A tiller above a boat's deck has to turn a jet nozzle below it, and this piece links the two. Heights are from the jet's axis. A bush of 35 mm bore sits in a blind seat whose floor is at 67 mm. The nozzle's 35 mm bore lies just above, with a 12 mm cross pin at 116 mm. A spherical bearing of 35 mm bore stands at 704 mm, and the tiller's hub, also 35 mm, reaches from 717 to 777 mm with a 12 mm cross pin at 732 mm. Torque is 250 N m in service. If the nozzle jams it is 600 N m amidships and 760 N m at full helm. Seawater and spray; 20 a year.

All the bores are 35 mm, so a plain bar without steps can be pushed down through them in one go. I take 316 bright bar and grind it to 34.94 mm, which slides in bores and bushes alike.

The weak sections are at the cross holes. There the bar keeps about 5,930 mm³ against torsion, so service torque gives 42 MPa and a jam amidships 101 MPa. A jam at full helm gives 128 MPa, above the 118 MPa or so at which annealed 316 yields in shear, so the bar has to be cold-drawn, which is stronger. Between the pins it twists by 0.8° at 250 N m, which steering can live with.

It is 690 mm long, from 70 to 760 mm. The foot stops 3 mm above the floor of its seat, so a welded hull that is slightly out can't make it bottom. Both 12 mm holes are reamed in one jig, which keeps tiller and nozzle in line.

The part in FreeCAD (millimetres):

```python
"""Steering stock."""

import math
import FreeCAD as App
import Part
from FreeCAD import Vector

DECK_Z = 900
DEADRISE = 20
RISE = math.tan(math.radians(DEADRISE))
THICK = 6
KEEL_Z = THICK * math.cos(math.radians(DEADRISE))  # inside the bottom plating
AFT_DECK_TOP = DECK_Z + THICK
JET_Y = 420
JET_HEIGHT = 144
JET_Z = KEEL_Z + JET_Y * RISE + JET_HEIGHT / math.cos(math.radians(DEADRISE))
STOCK_D = 35
PIVOT_BOSS = 82
NOZZLE_PIN_Z = 116
CROSS_PIN = 12
TILLER_Z = 168
PEDESTAL_H = 120

PIN_FOOT = PIVOT_BOSS - 12  # the stock stops 3 short of the floor of its seat, for the welded hull's tolerance
STOCK_TOP = AFT_DECK_TOP + TILLER_Z - 2 - round(JET_Z)
HUB_PIN_Z = PEDESTAL_H + 18

stock = Part.makeCylinder(STOCK_D / 2 - 0.03, STOCK_TOP - PIN_FOOT, Vector(0, 0, PIN_FOOT))
for z in (NOZZLE_PIN_Z, AFT_DECK_TOP + HUB_PIN_Z - JET_Z):
    stock = stock.cut(Part.makeCylinder(CROSS_PIN / 2, 400, Vector(0, -200, z), Vector(0, 1, 0)))

result = stock
Part.show(result)
```
